Body of an air cylinder with two parallel pistons; 4,000 a year. Distances run from its front face.

- Bores 20 mm apart, each with a 10 mm piston seal working from 41 to 74 mm.
- Each bore holds a 12 mm bushing from 7 to 26 mm, a spacer needing a 12 mm seat to 28.5 mm, and 12 mm covers at both ends. Snap rings for 12.6 mm grooves bear at 1.2 and 83.8 mm, with up to 250 N at the front.
- M5 ports at 30 and 77 mm on both narrow sides; one port feeds both bores. Proof pressure 1.05 MPa.
- Centreline screws at 20 and 60 mm: M3 heads on the switch side, M4 threads in the back. M3 threads in the narrow sides, same stations.
- Two switch grooves 33.6 mm apart: mouth 5 mm, 6.3 mm beneath, 4.5 mm deep.
- M4 stop screw midway between the bores, 5 mm nearer the switches, entering 11.2 mm.
- At most 52 × 20 × 98 mm and 140 g.

The grooves are undercut and run the full length, so the body is sawn from a 6063-T6 extrusion that already has them and two pilot bores. Machining and honing follow.

The section is 46 × 17 mm. At mid-thickness the 12 mm seats would cut into the grooves, so the bores lie 1.5 mm toward the back. That leaves about 1 mm of wall on both sides, and 0.7 mm at the ring grooves. A 20 mm section would avoid the offset but weigh some 32 g more, over the limit.

A 2.5 mm drilling at each port station crosses both bores. It is 0.25 mm off the port's axis, to keep 0.5 mm of metal at the seats' shoulders. The rear one opens into an 11 mm relief, clear of the piston seal.

Hard anodising gives the bores a wearing surface. They are cut to 10.03 and 12.03 mm, and the coat closes them to size. The ring grooves' inner flanks are 30° ramps, so O-rings pass unharmed.

CAD program (build123d, mm):

```python
"""Housing."""

import math
from build123d import *

BORE = 10
ROD_PITCH = 20
ROD_Y = 1.5  # the rods lie 7 from the back face
ROD_XS = (-ROD_PITCH / 2, ROD_PITCH / 2)
PITCH = {3: 0.5, 4: 0.7, 5: 0.8}
TAP_LEAD = {thread: 1.5 * pitch for thread, pitch in PITCH.items()}  # a tap's tip goes so far past the full thread
RUN_OUT = {3: 0.8, 4: 1.4, 5: 1.2}  # plain core hole under the tap's tip
BREAK = 0.2
CHAMFER = 0.3
LEAD_ANGLE = 30  # of the seal lead-ins at the bores and ring grooves
LEAD_RUN = 1 / math.tan(math.radians(LEAD_ANGLE))
LEAD = CHAMFER * LEAD_RUN
DRILL_POINT = 140
BODY_W, BODY_T, BODY_L, BODY_R = 46, 17, 85, 0.5
GROOVE_PITCH, GROOVE_MOUTH, GROOVE_DEPTH = 33.6, 5, 4.5
GROOVE_FLARE, GROOVE_R = 0.7, 1
GROOVE_W, GROOVE_LIP = 6.3, 1.3  # undercut beneath the lips
MOUNT_FIRST, MOUNT_PITCH = 20, 40
MOUNT_ZS = (MOUNT_FIRST, MOUNT_FIRST + MOUNT_PITCH)
MOUNT_D, MOUNT_CBORE_D, MOUNT_CBORE_DEPTH = 3.4, 6.5, 3.3  # for ISO 4762 M3
BACK_THREAD, BACK_DEPTH = 4, 7 + TAP_LEAD[4]
SIDE_THREAD, SIDE_DEPTH = 3, 4.5 + TAP_LEAD[3]
PORT_THREAD, PORT_DEPTH = 5, 4 + TAP_LEAD[5]  # M5 x 0.8 air ports, for studs up to 4 long
PORT_ZS = (30, BODY_L - 8)  # retract, extend
AIRWAY_D, AIRWAY_OFFSET = 2.5, 0.25  # set over in the ports' floors, away from the seats' shoulders
AIRWAY_ZS = (PORT_ZS[0] + AIRWAY_OFFSET, PORT_ZS[1] - AIRWAY_OFFSET)
SEAT_D = 12  # H7, for bushings and covers
HARD_COAT = 0.03  # half of the hard anodising grows outward, so it closes a hole by its own thickness
BORE_CUT, SEAT_CUT = BORE + HARD_COAT, SEAT_D + HARD_COAT  # 10 and 12 once they are anodised
RING_LAND, RING_GROOVE_D, RING_GROOVE_W = 1.2, 12.6, 0.8  # its inner flank is a lead-in for the O-rings
END_PLAY = 0.3  # a cover pushed home clears its snap ring by this; the stack's tolerances add up to about 0.25
REAR_SEAT_DEPTH = 6.5
RELIEF_D, RELIEF_DEPTH = 11, 9.7  # the piston seal, 10.6 across on its piston, passes clear of the rear airway
RING_T = 0.6
ROD_COVER_L = 5.2
BUSH_L = 19
SPACER_BODY_L = 2.2
STOP_Y = ROD_Y - 5
STOP_THREAD = 4
STOP_HOLE_DEPTH = 12.8
COVER_Z = RING_LAND + RING_T
BUSH_Z = COVER_Z + ROD_COVER_L
SPACER_Z = BUSH_Z + BUSH_L
FRONT_SEAT_DEPTH = SPACER_Z + SPACER_BODY_L + END_PLAY
RELIEF_Z = BODY_L - RELIEF_DEPTH
REAR_SEAT_Z = BODY_L - REAR_SEAT_DEPTH
DOWN = (Align.CENTER, Align.CENTER, Align.MAX)


def core(thread):
    """Diameter of the tap drill."""
    return thread - PITCH[thread]


def point_length(d):
    """Length of a drill's cone."""
    return d / 2 / math.tan(math.radians(DRILL_POINT / 2))


def lead_length(wide, narrow):
    """Length of a seal's lead-in between two diameters."""
    return (wide - narrow) / 2 * LEAD_RUN


def half_section(points):
    """Sketch of a round piece from (diameter, z) points."""
    with BuildSketch(Plane.XZ) as sketch:
        with BuildLine():
            Polyline([(d / 2, z) for d, z in points], close=True)
        make_face()
    return sketch.sketch


def mouths(points, outward):
    """Places of holes on a face."""
    return Locations(*[Plane(point, z_dir=outward) for point in points])


def chamfered_hole(d, depth, edge=CHAMFER):
    """Cuts a flat-bottomed hole with a lead-in at the current places."""
    Hole(d / 2, depth)
    Cone(d / 2, d / 2 + edge, edge, align=DOWN, mode=Mode.SUBTRACT)


def threaded_hole(thread, depth):
    """Cuts a thread with its countersink at the current places."""
    chamfered_hole(thread, depth, BREAK)


def blind_threaded_hole(thread, depth):
    """The same, with the core hole and drill point beneath it."""
    drilled = depth + RUN_OUT[thread]
    threaded_hole(thread, depth)
    Hole(core(thread) / 2, drilled)
    with Locations((0, 0, -drilled)):
        Cone(0, core(thread) / 2, point_length(core(thread)), align=DOWN, mode=Mode.SUBTRACT)


def flat_threaded_hole(thread, depth):
    """The same with a flat floor, where a bore lies close beneath."""
    threaded_hole(thread, depth)
    Hole(core(thread) / 2, depth + RUN_OUT[thread])


def housing_section():
    """The extruded outline with its two lipped switch grooves."""
    face, mouth, wide = -BODY_T / 2, GROOVE_MOUTH / 2, GROOVE_W / 2
    flank = [(mouth + GROOVE_FLARE, face), (mouth, face + GROOVE_FLARE), (mouth, face + GROOVE_LIP),
             (wide, face + GROOVE_LIP + wide - mouth), (wide, face + GROOVE_DEPTH)]
    with BuildSketch() as groove:
        Polygon(*flank, *[(-x, y) for x, y in reversed(flank)], align=None)
        fillet(groove.vertices().group_by(Axis.Y)[-1], GROOVE_R)
    with BuildSketch() as outline:
        RectangleRounded(BODY_W, BODY_T, BODY_R)
        with GridLocations(GROOVE_PITCH, 0, 2, 1):
            add(groove.sketch, mode=Mode.SUBTRACT)
    return outline.sketch


groove_end = RING_LAND + RING_GROOVE_W
# Both ends of a bore are alike: lead-in, snap ring groove, and the ramp from it into the seat
entry = [(0, 0), (SEAT_CUT + 2 * CHAMFER, 0), (SEAT_CUT, LEAD), (SEAT_CUT, RING_LAND), (RING_GROOVE_D, RING_LAND),
         (RING_GROOVE_D, groove_end), (SEAT_CUT, groove_end + lead_length(RING_GROOVE_D, SEAT_CUT))]
with BuildPart() as bore:
    revolve(half_section([
        *entry, (SEAT_CUT, FRONT_SEAT_DEPTH), (BORE_CUT, FRONT_SEAT_DEPTH),
        (BORE_CUT, RELIEF_Z - lead_length(RELIEF_D, BORE_CUT)), (RELIEF_D, RELIEF_Z), (RELIEF_D, REAR_SEAT_Z),
        (SEAT_CUT, REAR_SEAT_Z), *[(d, BODY_L - z) for d, z in reversed(entry)]]), Axis.Z)
with BuildPart() as housing:
    extrude(housing_section(), BODY_L)
    with Locations(*[(x, ROD_Y) for x in ROD_XS]):
        add(bore.part, mode=Mode.SUBTRACT)
    # Mounting holes: counterbored from the switch side, tapped from the back
    with mouths([(0, -BODY_T / 2, z) for z in MOUNT_ZS], (0, -1, 0)):
        Hole(MOUNT_D / 2, BODY_T)
        chamfered_hole(MOUNT_CBORE_D, MOUNT_CBORE_DEPTH)
    with mouths([(0, BODY_T / 2, z) for z in MOUNT_ZS], (0, 1, 0)):
        threaded_hole(BACK_THREAD, BACK_DEPTH)
    # Narrow sides: mounting threads, ports, and airways that meet in the web
    for side in (-1, 1):
        with mouths([(side * BODY_W / 2, ROD_Y, z) for z in MOUNT_ZS], (side, 0, 0)):
            flat_threaded_hole(SIDE_THREAD, SIDE_DEPTH)
        with mouths([(side * BODY_W / 2, ROD_Y, z) for z in PORT_ZS], (side, 0, 0)):
            flat_threaded_hole(PORT_THREAD, PORT_DEPTH)
        with mouths([(side * BODY_W / 2, ROD_Y, z) for z in AIRWAY_ZS], (side, 0, 0)):
            Hole(AIRWAY_D / 2, BODY_W / 2)
    with mouths([(0, STOP_Y, 0)], (0, 0, -1)):
        blind_threaded_hole(STOP_THREAD, STOP_HOLE_DEPTH)

result = housing.part
```
